- Carries the gears that drive a telescopic arm. Datum: mid-length, the top of the supporting channel, and the plane x = 0 against which the gears run.
- Channel: M8 threads in its top at x = 28.6, y ±103 and ±160. A plate stands at x = 38.1 and may be touched.
- Drive shaft: 19.05 mm, in a bush of 25 mm outside diameter, at y = 0, z = 59.7.
- Four gears on shoulder screws with M12 threads, at y ±68.75 and ±137.5, same height. The end gears' tips reach y ±180.
- A guide block at each end: two M10 screws at x = 15, z = 41.2 and 78.2. It must clear the gears.
- A cover lies at z = 107.
- Tooth force 2.8 kN. An idler's screw takes twice that.
- 80 a year.

Five axes must stay in line and at the right height over a rack, so I want them all in one solid piece. A 370 mm length of S355 bar, 88.9 by 38.1 mm, does it: sawn, then drilled in a jig.

The length follows from the gears. Their tips end at 180 mm and the bar at 185, so the guide blocks on its ends stay 5 mm clear. The 38.1 mm depth fills the space to the plate behind and gives the M12 threads their full length, which helps against the 5.6 kN on an idler's overhung screw.

The shaft's bush sits in a reamed 25 mm hole. Four 9 mm holes run down through the bar for the M8 screws. They pass between and beyond the gear screws, and behind the M10 threads in the ends, which are 22 mm deep. The bar's top is at 89 mm, well under the cover.

The model, in CadQuery:

```python
"""Gear bar. The origin is the bar's middle: 19.05 behind the plane against which the gears run, and 44.45 above the top of the channel."""

import cadquery as cq

SIDES = (-1, 1)
INCH = 25.4
T19 = 19.05
PITCH = {10: 1.5}  # ISO 261
CLEAR = {8: 9}  # ISO 273


def both(*sizes):
    return sorted(side * size for size in sizes for side in SIDES)


ARM_GAP = 22
FORK_MODULE = 2.5
FORK_GEAR_TEETH = 32
FORK_IDLER_TEETH = 23
FORK_R = FORK_MODULE * FORK_GEAR_TEETH / 2
GEAR_STEP = FORK_MODULE * (FORK_GEAR_TEETH + FORK_IDLER_TEETH) / 2
CHANNEL_BACK_T = 0.75 * INCH
CHANNEL_RAIL_T = T19
DRIVE_RACK_W = 0.875 * INCH
ARM_HALF_H = 4 * INCH / 2
CHANNEL_X = ARM_GAP + CHANNEL_RAIL_T + CHANNEL_BACK_T / 2
GEAR_BAR_TAP_YS = both(103, 160)
GEAR_BAR_L, GEAR_BAR_W, GEAR_BAR_T = 370, 3.5 * INCH, 1.5 * INCH
GEAR_BAR_X, GEAR_BAR_Z = ARM_GAP + GEAR_BAR_T / 2, ARM_HALF_H + GEAR_BAR_W / 2
TRAIN_Z = ARM_HALF_H + DRIVE_RACK_W - FORK_MODULE + FORK_R
STUD_D = 12
SHAFT_BUSH_D = 25
KEEPER_SCREW_D, KEEPER_TAP_DEPTH = 10, 22
KEEPER_SCREW_X, KEEPER_SCREW_ZS = 37, (92, 129)

piece = cq.Workplane("XY").box(GEAR_BAR_T, GEAR_BAR_L, GEAR_BAR_W)

# gear studs, and the shaft bush between them
piece = (
    piece.faces(">X").workplane(origin=(0, 0, TRAIN_Z - GEAR_BAR_Z))
    .pushPoints([(y, 0) for y in both(GEAR_STEP, 2 * GEAR_STEP)])
    .hole(STUD_D)
)
piece = (
    piece.faces(">X").workplane(origin=(0, 0, TRAIN_Z - GEAR_BAR_Z))
    .hole(SHAFT_BUSH_D)
)

# screws down into the channel
piece = (
    piece.faces(">Z").workplane(origin=(CHANNEL_X - GEAR_BAR_X, 0, 0))
    .pushPoints([(0, y) for y in GEAR_BAR_TAP_YS])
    .hole(CLEAR[8])
)

# blind keeper taps in both ends, each with its tapping drill running on past the thread
pitch = PITCH[KEEPER_SCREW_D]
for end in ("<Y", ">Y"):
    piece = (
        piece.faces(end).workplane(origin=(KEEPER_SCREW_X - GEAR_BAR_X, 0, 0))
        .pushPoints([(0, z - GEAR_BAR_Z) for z in KEEPER_SCREW_ZS])
        .cboreHole(KEEPER_SCREW_D - pitch, KEEPER_SCREW_D, KEEPER_TAP_DEPTH, KEEPER_TAP_DEPTH + 2 * pitch)
    )

result = piece
```
